When the robot skids round, its 5.9 kg battery wants to slide sideways on a plastic shelf. We need a stop on each side of it, two a year. The datum is the battery's centreline on the shelf's top face. The battery's sides are 90.5 mm from it and rise straight up. The shelf is 6.35 mm thick and has two 5.1 mm holes for each stop, 97.35 mm from the centreline and 40 mm apart along the battery.

There is access from underneath, so nothing should stick up that could catch a hand. Reckon on 58 N sideways, which is the battery's own weight. The battery is set down between the stops, or slid in from one end, and it should go in without fuss.

A plain 12.7 mm square bar centred on the given holes puts its face 91 mm from the centreline, which leaves 0.5 mm of play beside the battery. Bar of that size in 6061-T6 needs only sawing to 70 mm, which gives 15 mm beyond each screw.

Two holes 40 mm apart are tapped 10-32 right through, so the screws come up from below and end inside the bar. The two long upper edges have 1.5 mm chamfers: one leads the battery in as it is set down, and having both means the piece can't be fitted the wrong way round. The four upright corners have 1.5 mm chamfers too: between square ends, a battery slid in from one end would have only 0.5 mm a side to spare and could catch on them. The chamfers make that 2 mm a side at the mouth.

At worst the battery pushes just below the chamfer, 11.2 mm up. Tipping about the bar's far edge puts 58 x 11.2 / 6.35 = 102 N on two screws, or 51 N each, which the threads and the shelf hold easily.

The model, in build123d:

```python
"""Battery cleat. Square bar, tapped through; its chamfers lead the battery in.

The origin is the middle of its underside, on the shelf's top face and 97.35 mm from the battery's centreline; y runs along the battery, z up.
"""

from build123d import *

INCH = 25.4
ENDS = (-1, 1)  # front, rear
UP = (Align.CENTER, Align.CENTER, Align.MIN)
NO10 = 4.83
CLEAT = INCH / 2
CLEAT_LENGTH = 70
CLEAT_CHAMFER = 1.5
CLEAT_HOLES = [(0, e * 20) for e in ENDS]

with BuildPart() as part:
    Box(CLEAT, CLEAT_LENGTH, CLEAT, align=UP)
    # The long upper edges, and the upright corners for a battery slid in from one end
    chamfer([*part.edges().filter_by(Axis.Y).group_by(Axis.Z)[-1], *part.edges().filter_by(Axis.Z)], CLEAT_CHAMFER)
    with Locations(*[(x, y, CLEAT) for x, y in CLEAT_HOLES]):
        Hole(NO10 / 2)

result = part.part
```
